A camera head needs to know where the middle of its pan travel is. Your part turns with the pan spindle and interrupts a slotted optical switch once per turn.

It is clamped between a flat pulley flange above and an M8 nut below, 13 mm across flats and 4 mm high. The spindle there is 8 mm in diameter with a flat 3.3 mm from its axis. At mid-travel the switch lies on the side opposite that flat.

Measured down from the flange's face, the switch's top is at 8.8 mm and its slot's floor at 16.3 mm. The slot is 5 mm wide radially, centred 12.5 mm from the axis, and the switch is 6 mm long in the direction of travel. A gearhead stands as close as 15.4 mm to the axis. Speed is at most one turn a second, in a dry housing. Make 20 a year.

The flag must reach out past the nut and then down into the slot, which one right-angle bend in sheet does. It is laser-cut from 1 mm stainless 304 and bent once, so there is no tool to pay for.

A 15 mm disc is clamped on top of the nut. Its D-shaped hole, 8.2 mm with a flat at 3.4 mm, fits the spindle one way round only, which puts the flag opposite the spindle's flat.

The flag is 5 mm wide and stands between 12 and 13 mm from the axis, in the middle of the slot with 2 mm on each side. Its outer corners turn at √(13² + 2.5²) = 13.2 mm, clear of the gearhead at 15.4 mm. It ends 14 mm below the flange, so it dips 5.2 mm into the slot and stays 2.3 mm off the floor. The inside bend radius is 1 mm, equal to the sheet.

CAD program (build123d, mm):

```python
"""Home vane. z = 0 is the disc's underside, on the nut, 1 mm below the flange's face; the flag hangs down on the -x side."""

from build123d import *

SPINDLE_END_D = 8
SPINDLE_FLAT = 3.3
SHEET_T = 1
VANE_D, VANE_R, VANE_W, VANE_DROP = 15, 13, 5, 13
UP = (Align.CENTER, Align.CENTER, Align.MIN)


def near(vertices, *points):
    return [vertices.sort_by_distance((*p, 0))[0] for p in points]


def vane_hole():
    with BuildSketch() as hole:
        Circle(SPINDLE_END_D / 2 + 0.1)
        with Locations((SPINDLE_FLAT + 0.1, 0)):
            Rectangle(2, SPINDLE_END_D, align=(Align.MIN, Align.CENTER), mode=Mode.SUBTRACT)
    return hole.sketch


with BuildPart() as vane:
    Cylinder(VANE_D / 2, SHEET_T, align=UP)
    with BuildSketch(Plane.XZ) as flag:
        Polygon((0, 0), (0, SHEET_T), (-VANE_R, SHEET_T), (-VANE_R, -VANE_DROP), (SHEET_T - VANE_R, -VANE_DROP), (SHEET_T - VANE_R, 0), align=None)
        fillet(near(flag.vertices(), (SHEET_T - VANE_R, 0)), SHEET_T)
        fillet(near(flag.vertices(), (-VANE_R, SHEET_T)), 2 * SHEET_T)
    extrude(amount=VANE_W / 2, both=True)
    extrude(vane_hole(), SHEET_T, mode=Mode.SUBTRACT)

result = vane.part
```
